This piece shrouds the four rotors of a 120 g camera drone and holds its battery. Datum: the centre of the main plate's underside, nose to -y.

- Propellers: 55.9 mm across, at (±33.1, ±33.1), between 10 and 14.7 mm below the datum.
- Plate: four 2 mm thread-forming screws, 18.4 mm out on the x and y axes, reaching 6 mm down.
- Control board: 36 mm square, turned 45 degrees, on grommets at the same four points. They have a 4 mm bore and are 6.2 mm across; they need a seat 6.4 mm down. A capacitor under the board reaches 12.6 mm down in the middle.
- Battery: 67 x 19.6 x 15.9 mm, 41 g, slid in from the rear. Its top lies 16 mm down, its front end at y = -25. A grip pad, 17 mm wide, 19.6 mm long and 3.5 mm high when squeezed, lies under it and pushes up with 18 N.

Stay inside 150 mm square. It will hit walls, in damp and dry air. 20,000 a year.

One moulding does both jobs, and PA6 takes knocks in thin rings. Each ring has a 58.6 mm bore, 1.35 mm clear of the blade tips, with a bell mouth above to lead the air in. The lips are 67.2 mm across on 66.3 mm centres, so neighbours run into one another. A 1.4 mm deck and four concave bridges tie the rings together, and the whole measures 133.5 mm.

At each screw point a 6.4 mm post gives the grommet its seat. A 4 mm spigot goes on through the grommet to the plate, with a 1.6 mm pilot for the screw. The posts are cored from below to keep the walls even.

The battery slot is 20 mm wide. Two straps and a spine form its floor, and two rails its roof. The straps widen upward by 3 degrees a side, so the mould halves can shut against them. Only the rails' undersides need a slide. A small wall hanging from the deck stops the pack.

The part in FreeCAD (millimetres):

```python
"""Guard. The origin is on the underside of the battery holder's floor, 37 below the main plate's underside; the nose points to -y."""

import FreeCAD as App
import Part
from FreeCAD import Vector
from math import atan2, cos, pi, radians, sin, sqrt, tan

MOTOR_DIAGONAL = 93.7
ARM = MOTOR_DIAGONAL / sqrt(8)  # x and y of each rotor
PLATE_Z = 37
M2_PILOT = 1.6
STACK_PITCH = 26  # whoop board pattern, 26 x 26, on the diagonals
STACK_R = STACK_PITCH / sqrt(2)
STACK = [(STACK_R, 0), (0, STACK_R), (-STACK_R, 0), (0, -STACK_R)]
DUCT_R, DUCT_WALL_R, LIP_R = 29.3, 31.6, 33.6
DUCT_Z, THROAT_Z, LIP_Z, DUCT_TOP = 21.8, 23.4, 26.3, 27.4
BRIDGE_AT, BRIDGE_T, BRIDGE_ARC = 54.3, 1.5, 32
DECK_TOP, DECK_T, DECK_END = 26.5, 1.4, 42.5
POST_D, POST_CORE_D, POST_TOP, SPIGOT_D = 6.4, 3.8, 30.6, 4
SLOT_W, SLOT_TOP, HOLDER_T, HOLDER_BEND = 20, 21, 1.6, 0.8  # battery slot, 20 wide
STRAP_Y, STRAP_W, SPINE_W, SHUT_OFF = 8, 3.6, 17, 3
RAIL_X, RAIL_W, RAIL_END, RAIL_RAMP = 5.5, 1.8, 20.4, 3  # two rails are the slot's roof
STOP_Y, STOP_W, STOP_T, STOP_DROP = -25, 8.2, 2.4, 9  # the pack is pushed home against this stop
ORIGIN, UP = Vector(0, 0, 0), Vector(0, 0, 1)


def flipped(rows):
    """The mirror image of a run of corners, in the order in which an outline goes on."""
    return [(-a, b) for a, b in reversed(rows)]


def outline(points):
    """A flat face through corners."""
    return Part.Face(Part.makePolygon(points + points[:1]))


def rectangle(w, d, y, z):
    """A level rectangular wire, centred on (0, y, z)."""
    corners = [(-w / 2, -d / 2), (w / 2, -d / 2), (w / 2, d / 2), (-w / 2, d / 2), (-w / 2, -d / 2)]
    return Part.makePolygon([Vector(a, y + b, z) for a, b in corners])


def rounded_rectangle(w, d, r, y, z):
    """A level rectangular wire with round corners, centred on (0, y, z)."""
    a, b = w / 2, d / 2
    s = r * (1 - sqrt(0.5))
    rows = [
        (a - r, -b), (a - s, -b + s), (a, -b + r),
        (a, b - r), (a - s, b - s), (a - r, b),
        (-a + r, b), (-a + s, b - s), (-a, b - r),
        (-a, -b + r), (-a + s, -b + s), (-a + r, -b),
    ]
    p = [Vector(u, y + v, z) for u, v in rows]
    edges = []
    for i in (0, 3, 6, 9):
        edges.append(Part.Arc(p[i], p[i + 1], p[i + 2]).toShape())
        edges.append(Part.LineSegment(p[i + 2], p[(i + 3) % 12]).toShape())
    return Part.Wire(edges)


def duct_ring():
    """One ring: a bell mouth over a short throat, and a lip that stands out over the wall."""
    crest = LIP_R - 1
    rows = [
        (LIP_R, LIP_Z + 0.4),
        (LIP_R, LIP_Z - 0.3),
        (DUCT_WALL_R, LIP_Z - 1.7),
        (DUCT_WALL_R - 0.1, DUCT_Z),
        (DUCT_R, DUCT_Z),
        (DUCT_R + 0.04, THROAT_Z),
    ]
    points = [Vector(x, 0, z) for x, z in rows]
    top = Vector(crest, 0, DUCT_TOP)
    mouth = Part.BSplineCurve()
    mouth.interpolate(
        Points=[points[-1], Vector(DUCT_R + 1.05, 0, DUCT_TOP - 1.2), top],
        InitialTangent=Vector(0.03, 0, 1),
        FinalTangent=Vector(1, 0, 0),
    )
    # the lip's arc is level at the crest
    out, drop = LIP_R - crest, DUCT_TOP - LIP_Z - 0.4
    r = (out ** 2 + drop ** 2) / (2 * drop)
    middle = (pi / 2 + atan2(r - drop, out)) / 2
    lip = Part.Arc(top, Vector(crest + r * cos(middle), 0, DUCT_TOP - r + r * sin(middle)), points[0])
    edges = [Part.LineSegment(a, b).toShape() for a, b in zip(points, points[1:])]
    profile = Part.Face(Part.Wire(edges + [mouth.toShape(), lip.toShape()]))
    return profile.revolve(ORIGIN, UP, 360)


def duct_bridge():
    """The concave wall that joins two rings on the +x side; it runs out in their walls, under the lips."""
    inset, wall = BRIDGE_AT - ARM, DUCT_WALL_R - 0.15
    r = (ARM ** 2 + inset ** 2 - wall ** 2) / (2 * (wall - inset))
    back = BRIDGE_AT - BRIDGE_T
    profile = outline([
        Vector(back, 0, DECK_TOP),
        Vector(back + 0.1, 0, DUCT_Z),
        Vector(BRIDGE_AT - 0.1, 0, DUCT_Z),
        Vector(BRIDGE_AT, 0, DECK_TOP),
    ])
    centre = Vector(BRIDGE_AT + r, 0, 0)
    bridge = profile.rotated(centre, UP, -BRIDGE_ARC).revolve(centre, UP, 2 * BRIDGE_ARC)
    return bridge.cut([
        Part.makeCylinder(DUCT_WALL_R - 0.5, 4 * DUCT_TOP, Vector(ARM, y, DUCT_Z - 2 * DUCT_TOP))
        for y in (ARM, -ARM)
    ])


def strap_width(z):
    return STRAP_W + 2 * z * tan(radians(SHUT_OFF))


def holder_well():
    """The room over the battery holder's floor, open through the deck."""
    rooms = []
    for y, foot, top in [(side * STRAP_Y, SLOT_W, SLOT_W + 0.5) for side in (-1, 1)] + [(0, SPINE_W + 1, SPINE_W + 3.6)]:
        sections = [
            rectangle(w, strap_width(z) if y else 2 * STRAP_Y, y, z)
            for z, w in ((HOLDER_T, foot), (DUCT_TOP + 1, top))
        ]
        rooms.append(Part.makeLoft(sections, True, True))
    well = rooms[0].fuse(rooms[1:]).removeSplitter()
    bends = [
        e for e in well.Edges
        if abs(e.CenterOfMass.z - HOLDER_T) < 0.001 and abs(e.CenterOfMass.x) > SLOT_W / 2 - 0.1
    ]
    return well.makeFillet(HOLDER_BEND, bends)


def holder_rail():
    """A rib under the deck, from a front ring to a rear one, with a ramp at each end."""
    flat = RAIL_END - RAIL_RAMP
    side = [(flat, SLOT_TOP), (RAIL_END, DUCT_Z), (RAIL_END, THROAT_Z), (flat, DECK_TOP)]
    face = outline([Vector(-RAIL_W / 2, y, z) for y, z in side + flipped(side)])
    return face.extrude(Vector(RAIL_W, 0, 0))


ring, bridge, well, rail = duct_ring(), duct_bridge(), holder_well(), holder_rail()
foot = DECK_TOP - DECK_T

guard = Part.makeBox(2 * DECK_END, 2 * DECK_END, DECK_T, Vector(-DECK_END, -DECK_END, foot))
openings = [
    Part.makeCylinder(DUCT_WALL_R - 0.3, DECK_T + 2, Vector(x, y, foot - 1))
    for x in (-ARM, ARM) for y in (-ARM, ARM)
]
openings += [
    Part.makeCylinder(0.8, DECK_T + 2, Vector(x, y, foot - 1))
    for x, y in ((DECK_END, 0), (0, DECK_END), (-DECK_END, 0), (0, -DECK_END))
]
guard = guard.cut(openings)
duct = ring.translated(Vector(-ARM * sqrt(2), 0, 0))
guard = guard.fuse([duct.rotated(ORIGIN, UP, angle) for angle in (45, 135, 225, 315)])
guard = guard.fuse([bridge.rotated(ORIGIN, UP, angle) for angle in (0, 90, 180, 270)])

# battery holder: two straps and a spine, the rails over them and the stop ahead
holder = []
for y in (-STRAP_Y, STRAP_Y):
    sections = [
        rectangle(w, strap_width(z), y, z)
        for z, w in ((0, SLOT_W + 2 * HOLDER_T), (DECK_TOP - 0.2, SLOT_W + 2 * HOLDER_T + 0.6))
    ]
    strap = Part.makeLoft(sections, True, True)
    bends = [e for e in strap.Edges if e.CenterOfMass.z < 0.001 and abs(e.CenterOfMass.x) > SLOT_W / 2]
    holder.append(strap.makeFillet(HOLDER_BEND + HOLDER_T, bends))
holder.append(Part.makeBox(SPINE_W, 2 * STRAP_Y, HOLDER_T, Vector(-SPINE_W / 2, -STRAP_Y, 0)))
guard = guard.fuse(holder).cut(well)
guard = guard.fuse([rail.translated(Vector(x, 0, 0)) for x in (-RAIL_X, RAIL_X)])
sections = [
    rounded_rectangle(STOP_W - 2 * lean, STOP_T - 2 * lean, 0.8, STOP_Y - STOP_T / 2, z)
    for z, lean in ((foot, 0), (SLOT_TOP - STOP_DROP, 0.12))
]
guard = guard.fuse(Part.makeLoft(sections, True, True))

# posts: the shoulder carries the board's grommet, the spigot the plate
posts, holes = [], []
for x, y in STACK:
    posts.append(Part.makeCone(POST_D / 2, POST_D / 2 - 0.07, POST_TOP - LIP_Z, Vector(x, y, LIP_Z)))
    posts.append(Part.makeCone(SPIGOT_D / 2, SPIGOT_D / 2 - 0.07, PLATE_Z - POST_TOP, Vector(x, y, POST_TOP)))
    holes.append(Part.makeCone(POST_CORE_D / 2, POST_CORE_D / 2 - 0.15, POST_TOP - 1.3 - foot, Vector(x, y, foot)))
    holes.append(Part.makeCylinder(M2_PILOT / 2, PLATE_Z - LIP_Z, Vector(x, y, LIP_Z)))
    holes.append(Part.makeCone(M2_PILOT / 2, M2_PILOT / 2 + 0.3, 0.3, Vector(x, y, PLATE_Z - 0.3)))
guard = guard.fuse(posts).cut(holes).removeSplitter()

result = guard
Part.show(result)
```
